This ring carries the rollers of a tapered roller bearing on a shaft. Heights are from its back face, which sits against the shaft shoulder.

- Shaft: bore 46.038 mm, +0.013/0, press fit; shoulder fillet 2.8 mm. Width 17.463 mm.
- Twenty rollers, 12.7 mm long, touch it along an 11° cone that narrows toward the front, from 57.57 mm diameter at height 2.6 mm. Their large ends are R120 domes, usable from 2.0 to 3.2 mm off the roller's axis. The axes lie at 12.5°.
- The ring must stop the rollers at both ends, but the small ends run clear. Seated, they leave a 53.0 mm circle there. They stand back 0.82 mm while the ring enters, small end first, and 0.56 mm at most afterwards.
- The surrounding cage opens 57.8 mm at the front and 68.7 mm at the back.

Worst roller: 12.9 kN, plus 675 N toward its large end. Shocks, oil, 120 °C. We need 50,000 a year.

Rolling contact at 12.9 kN needs a hard skin, and a press-fitted ring under shock needs a tough core. So I use 16MnCr5, turned from tube, carburized, ground and honed.

The raceway follows the 11° cone with a 0.005 mm crown, to ease its ends. At the back, a 61.2 mm rib takes the 675 N. Its face rises at 11.2°, so an R120 dome touches it 120 × tan 1.3° = 2.7 mm from the roller's axis, inside the usable band.

The front rib is 54.6 mm across. Passing it takes (54.6 - 53.0)/2 = 0.8 mm of outward movement: possible at assembly, not afterwards. Seated rollers clear it by 0.2 mm, and the cage by 1.6 mm.

A relief at each rib lets the grinding wheel run out. The thinnest wall under the rollers, at the front relief, is 3.2 mm. The bore's back corner runs 3 mm each way on R4.5 and clears the shaft fillet. A 0.8 mm chamfer breaks the bore's front edge.

The part in FreeCAD (millimetres):

```python
"""Inner ring."""

import FreeCAD as App
import Part
from FreeCAD import Vector
from math import cos, radians, sin, sqrt, tan

bore_d = 46.038
width = 17.463
bore_chamfer = 0.8
small_rib_d = 54.6
rib_chamfer = 0.6
back_corner, back_radius = 3, 4.5  # runs 3 along bore and back face, and clears a shaft's fillet of 2.8
thrust_rib_d, thrust_rib_edge = 61.2, 0.2
race_z = 2.6  # where the raceway meets the thrust rib
race_angle = 11
race_crown = 0.005
rib_angle = 11.2  # of the thrust rib's face, so that the domes bear at its middle
end_gap = 0.2  # from a seated roller to the small rib
thrust_relief, small_relief = 1.15, 0.95  # widths of the grinding reliefs at the ribs
relief_ramp, relief_depth, relief_r = 0.25, 0.15, 0.5
cup_angle = 14
roller_d = 7.9  # the rollers of one cone come from one sorted lot, and lie within 0.002 of each other
roller_l = 12.7  # gives the static rating
roller_angle = (cup_angle - race_angle) / 2
taper = tan(radians(roller_angle))
apex_distance = roller_d / 2 / taper
race_r = apex_distance * sin(radians(race_angle))
track_l = roller_l + end_gap
race_end = track_l - small_relief


def track(along, above=0):
    """(r, z) of a point so far up the raceway from the thrust rib, and so far above it."""
    a = radians(race_angle)
    return Vector(race_r - along * sin(a) + above * cos(a), 0, race_z + along * cos(a) + above * sin(a))


def raceway(along):
    """(r, z) of a point of the crowned raceway."""
    return track(along, -race_crown * ((2 * along - thrust_relief - race_end) / (race_end - thrust_relief)) ** 2)


def rib_tip(along, d, angle):
    """(r, z) where a rib's face, which rises outward at this angle, reaches the diameter d."""
    root = track(along)
    return Vector(d / 2, 0, root.z + (d / 2 - root.x) * tan(radians(angle)))


thrust_tip, small_tip = rib_tip(0, thrust_rib_d, rib_angle), rib_tip(track_l, small_rib_d, race_angle)


def toward(point, other, distance):
    """The point so far from one point on the way to another."""
    return point + (other - point).normalize() * distance


def chamfer(before, corner, after, size):
    """Both ends of the chamfer at a corner."""
    return [toward(corner, before, size), toward(corner, after, size)]


def fillet(before, corner, after, radius):
    """Start, middle and end of the fillet at a corner."""
    half = (before - corner).getAngle(after - corner) / 2
    start, end = chamfer(before, corner, after, radius / tan(half))
    return [start, toward(corner, (start + end) * 0.5, radius / sin(half) - radius), end]


bore_end, back_in = Vector(bore_d / 2, 0, back_corner), Vector(bore_d / 2 + back_corner, 0, 0)
back_out = Vector(thrust_rib_d / 2, 0, 0)
front_in, front_out = Vector(bore_d / 2, 0, width), Vector(small_rib_d / 2, 0, width)
thrust_root, small_root = track(0, -relief_depth), track(track_l, -relief_depth)
thrust_ramp = track(thrust_relief - relief_ramp, -relief_depth)
small_ramp = track(race_end + relief_ramp, -relief_depth)
low, middle, high = map(raceway, (thrust_relief, (thrust_relief + race_end) / 2, race_end))
thrust_fillet = fillet(thrust_tip, thrust_root, thrust_ramp, relief_r)
small_fillet = fillet(small_ramp, small_root, small_tip, relief_r)
back_sag = back_radius - sqrt(back_radius**2 - back_corner**2 / 2)
back_middle = toward((bore_end + back_in) * 0.5, Vector(bore_d / 2, 0, 0), back_sag)

outline = Part.Wire(
    [
        Part.makePolygon(
            [
                back_in,
                *chamfer(back_in, back_out, thrust_tip, rib_chamfer),
                *chamfer(back_out, thrust_tip, thrust_root, thrust_rib_edge),
                thrust_fillet[0],
            ]
        ),
        Part.Arc(*thrust_fillet).toShape(),
        Part.makePolygon([thrust_fillet[-1], thrust_ramp, low]),
        Part.Arc(low, middle, high).toShape(),
        Part.makePolygon([high, small_ramp, small_fillet[0]]),
        Part.Arc(*small_fillet).toShape(),
        Part.makePolygon(
            [
                small_fillet[-1],
                small_tip,
                *chamfer(small_tip, front_out, front_in, rib_chamfer),
                *chamfer(front_out, front_in, bore_end, bore_chamfer),
                bore_end,
            ]
        ),
        Part.Arc(bore_end, back_middle, back_in).toShape(),
    ]
)
section = Part.Face(outline)
ring = section.revolve(Vector(0, 0, 0), Vector(0, 0, 1), 360)

result = ring
Part.show(result)
```
